At the tip of a classroom robot arm, tools are changed by students. Two discs sit there, 4 mm apart: the inner one on the servo's two-armed horn, the outer one as the face for the tool. Datum: the roll axis.

- Horn: two M2 screws, 20 mm apart, come through it from behind. Its centre screw's head, 5.6 mm across, stands 1.8 mm above the horn's face.
- Tools: held on two M3 studs, 21 mm apart, at right angles to the M2 screws. The studs pass through both discs; lock nuts, 5.5 mm across flats, close them.
- Load: 150 g, and 1.08 N m of torque if the tool jams.
- Number: 3,000 a year, both positions together. A mix-up between them should do no harm.

Making both discs alike removes the mix-up, so each has the holes for both jobs. They are laser-cut from 2 mm 6061-T6.

The two horn holes are tapped M2. The plate holds 5 turns, and no nut is needed in the 4 mm gap between the discs. A jammed tool puts 1.08/0.020 = 54 N on each of these screws. The studs pass through 3.4 mm holes.

The diameter follows from the nuts: their corners reach 10.5 + 3.2 = 13.7 mm from the axis, so a 28 mm disc supports them fully. The 7 mm bore clears the horn's screw head, which would otherwise hold the inner disc off the horn, and lets a screwdriver through.

Four slots, 3.2 mm wide, run in from the rim between the screw holes. They end 2.9 mm short of the bore.

The model, in FreeCAD:

```python
"""Tool disc. Two alike: the inner one on the horn, the outer one for a gripper, magnet or suction cup."""

import FreeCAD as App
import Part
from FreeCAD import Vector
from math import cos, radians, sin

SHEET = 2
M2 = 2
M3_CLEAR = 3.4
ARM_HORN_PITCH = 20
DISC_D = 28
DISC_STUD_PITCH = 21
DISC_BORE, DISC_NOTCH_W, DISC_NOTCH_R = 7, 3.2, 8


def polar(radius, angle, centre=(0, 0)):
    return Vector(centre[0] + radius * cos(radians(angle)), centre[1] + radius * sin(radians(angle)), 0)


def circle_of(diameter, count, start=0, centre=(0, 0)):
    return [polar(diameter / 2, start + 360 * k / count, centre) for k in range(count)]


DISC_HORN_HOLES = circle_of(ARM_HORN_PITCH, 2)
DISC_STUDS = circle_of(DISC_STUD_PITCH, 2, 90)


def slot(start, end, width):
    along = (end - start).normalize() * (width / 2)
    side = Vector(-along.y, along.x, 0)
    edges = [
        Part.LineSegment(start - side, end - side).toShape(),
        Part.Arc(end - side, end + along, end + side).toShape(),
        Part.LineSegment(end + side, start + side).toShape(),
        Part.Arc(start + side, start - along, start - side).toShape(),
    ]
    return Part.Face(Part.Wire(edges)).extrude(Vector(0, 0, SHEET))


disc = Part.makeCylinder(DISC_D / 2, SHEET)
notch = slot(Vector(DISC_NOTCH_R, 0, 0), Vector(DISC_D / 2, 0, 0), DISC_NOTCH_W)
cutters = [notch.rotated(Vector(0, 0, 0), Vector(0, 0, 1), 45 + 90 * k) for k in range(4)]
cutters.append(Part.makeCylinder(DISC_BORE / 2, SHEET))
for point in DISC_STUDS:
    cutters.append(Part.makeCylinder(M3_CLEAR / 2, SHEET, point))
for point in DISC_HORN_HOLES:
    cutters.append(Part.makeCylinder(M2 / 2, SHEET, point))

result = disc.cut(cutters).removeSplitter()
Part.show(result)
```
